- This part keeps a tug on a lamp's supply cord away from the soldered joints. The worst tug is 60 N.
- The cord is round, sheathed and 5.2 mm across. It lies on a flat plastic cover, across a rib that is 1.6 mm wide and 0.7 high.
- Datum: the cover's face, midway between two posts. The posts stand 11 mm apart, one on each side of the cord, 4.6 mm across and 5.2 high. Each has a 1.7 mm pilot hole for an ST2.2 x 6.5 tapping screw.
- It is fitted once, by hand, before the cover closes the wiring room, and is never seen.
- 50,000 a year, one per lamp.

A flat bar across the two posts is enough, if it bites. On its underside I put a rib, 1.6 mm wide and 0.7 high, straight above the cover's rib. When the screws pull the bar down on the posts, 5.2 - 2 x 0.7 = 3.8 mm is left between the ribs, so the 5.2 mm cord is squeezed by 1.4 mm. The posts stop the bar, so the squeeze doesn't depend on how hard the screws are driven. Whether it holds 60 N is to be tested on the real cord.

The bar is 7 mm wide, 16.6 long and 2 thick, which leaves material all round its two 2.4 mm screw holes. It is moulded in ABS V0, since it sits among wiring. It has no undercut: the edges are drafted and the mould parts at the ribbed face.

CAD program (CadQuery, mm):

```python
"""Cord clamp. z = 0 is the bar's underside, on top of the posts: 5.2 mm above the cover's face. x runs along the cord."""

import cadquery as cq

DRAFT = 1
CLEAR_D = 2.4
BOSS_D = 4.6
RIB_T = 1.6
COVER_T = 2
CORD_D = 5.2  # round sheathed cord 2 x 0.5
GRIP_BITE = 0.7
BAR_W = 7
BAR_PITCH = 11

outline = cq.Sketch().rect(BAR_W, BAR_PITCH + BOSS_D + 1).vertices().fillet(2)
grip = cq.Workplane("XY").rect(RIB_T, CORD_D).extrude(-GRIP_BITE)

bar = (
    cq.Workplane("XY")
    .placeSketch(outline)
    .extrude(COVER_T, taper=2 * DRAFT)
    .union(grip)
    .faces(">Z")
    .workplane(origin=(0, 0, 0))
    .rarray(1, BAR_PITCH, 1, 2)
    .hole(CLEAR_D)
)

result = bar
```
